Two long upright plates form the backbone of a roll-carrying vehicle, one on each side of its middle; 120 are needed a year, and one pattern should serve both sides after half a turn. Measured from the vehicle's middle and the floor, each stands on a floor plate at 65 mm, carries the deck at 475 mm and ends at the end walls at ±896 mm. Four cross plates 8 mm thick and equally tall cross it, centred at ±304 and ±824 mm. Shelves on its outer side, at 250 mm, bring up to 14 kN from each castor, shared with the cross plates. Shelves 15 mm thick on its inner side, at 380 mm, take the push of the drive wheels' springs; both kinds are welded to it between the inner and outer cross plates. The member away from the battery is also the back of a sealed cabinet, which reaches from 310 mm up to the deck and out to ±528 mm; only sealed leads may pass there. Six M16 x 1.5 cable glands enter at (542, 320), (558, 348), (505, 288), (-550, 420), (-550, 450) and (-134.5, 440). Two sealed cable plates at (±85, 375) each need a 112 x 36 mm opening and screws on 130 x 32 mm. Other leads must pass too, and the vehicle must stay light.

Plates of equal height can cross only if each gives up half. Four slots therefore run from the top edge down to 270 mm, the middle of the 410 mm height. They are 8.6 mm wide for 8 mm plates, so the grid drops together and stands upright by itself. It doesn't hold itself square: 0.6 mm of play on plates 8 mm thick lets it rack by about 4° in plan, so it is set to equal diagonals and clamped before welding. The two inner slots also cut through the cabinet's back: there the cross plates end flush with the member's outer face, and the gaps on both sides of them are welded tight from 310 mm up to the deck.

I choose 8 mm S355, laser-cut: slots, windows and gland holes come from one file, and a moved cable costs only a new cut. The 8 mm also gives an M16 x 1.5 gland five turns of thread.

Eleven windows with 18 mm corners let leads through and take out about 13 kg of the plate's 46 kg. They stay clear of the slots, the shelves' welds, the cabinet and of the top and bottom edges, which work as the beam's flanges. The two cable plate openings are cut in both members, so the pattern remains one.

The part in CadQuery (millimetres):

```python
"""Side member, drawn lying flat: x runs along it from the vehicle's middle, y is the height above the floor, and z points outward."""

import cadquery as cq

BODY_L = 1800
DECK_Z = 480
WALL_T, TOP_T = 4, 5
IN_X = BODY_L / 2 - WALL_T
UNDER_Z = DECK_Z - TOP_T
FRAME_T = 8
FRAME_Z = 65
INNER_X = 300
OUTER_X = 820
LAP_Z, LAP_PLAY = 270, 0.6
WINDOW_R = 18
SIDE_WINDOWS = [(0, 200, 440, 190), (660, 330, 120, 70), (670, 435, 180, 40), (560, 160, 340, 110), (860, 385, 50, 120), (860, 205, 50, 120)]
ENTRY_WINDOW = (112, 36, 3)
ENTRY_PITCH = (130, 32)
BACK_ENTRIES = [(-85, 375), (85, 375)]
MIDDLE_X = 152
PLATE_T = 5
COVER_T = 2
LOAD_EYE = (32, 44, 21)
DRIVE_X = 550
WHEEL_LEAD_X = 8
GLAND_D = 16
LOAD_EYE_X = MIDDLE_X - COVER_T - PLATE_T
LOAD_LEAD_X = LOAD_EYE_X - LOAD_EYE[2] / 2
GLANDS = {  # in each side member, where a moving lead leaves the frame: along it, and height
    "wheel motor": (DRIVE_X - WHEEL_LEAD_X, 320), "wheel encoder": (DRIVE_X + WHEEL_LEAD_X, 348), "steering encoder": (DRIVE_X - 45, 288),
    "steering motor": (-DRIVE_X, 420), "steering motor's encoder": (-DRIVE_X, 450), "load sensor": (-LOAD_LEAD_X, 440),
}


def pair(pitch, x=0, y=0):
    return [(x - pitch / 2, y), (x + pitch / 2, y)]


def both_sides(windows):
    return sorted({(side * x, *rest) for x, *rest in windows for side in (-1, 1)})


def window(length, height, radius):
    return cq.Sketch().rect(length, height).vertices().fillet(radius).reset()


def entry_cuts():
    """What cable entry plates need in a wall."""
    return window(*ENTRY_WINDOW).rarray(*ENTRY_PITCH, 2, 2).circle(4 / 2).reset()


member = (
    cq.Workplane("XY")
    .moveTo(0, FRAME_Z)
    .rect(2 * IN_X, UNDER_Z - FRAME_Z, centered=(True, False))
    .extrude(FRAME_T)
    .pushPoints(pair(2 * INNER_X + FRAME_T, y=LAP_Z) + pair(2 * OUTER_X + FRAME_T, y=LAP_Z))
    .rect(FRAME_T + LAP_PLAY, UNDER_Z, centered=(True, False))
    .cutBlind(FRAME_T)  # half laps
)

for x, y, length, height in both_sides(SIDE_WINDOWS):
    member = member.pushPoints([(x, y)]).placeSketch(window(length, height, WINDOW_R)).cutBlind(FRAME_T)

member = (
    member
    .pushPoints(list(GLANDS.values()))
    .circle(GLAND_D / 2)
    .cutBlind(FRAME_T)
    .pushPoints(BACK_ENTRIES)
    .placeSketch(entry_cuts())
    .cutBlind(FRAME_T)  # on the battery side they stay open, for the battery's leads
)

result = member
```
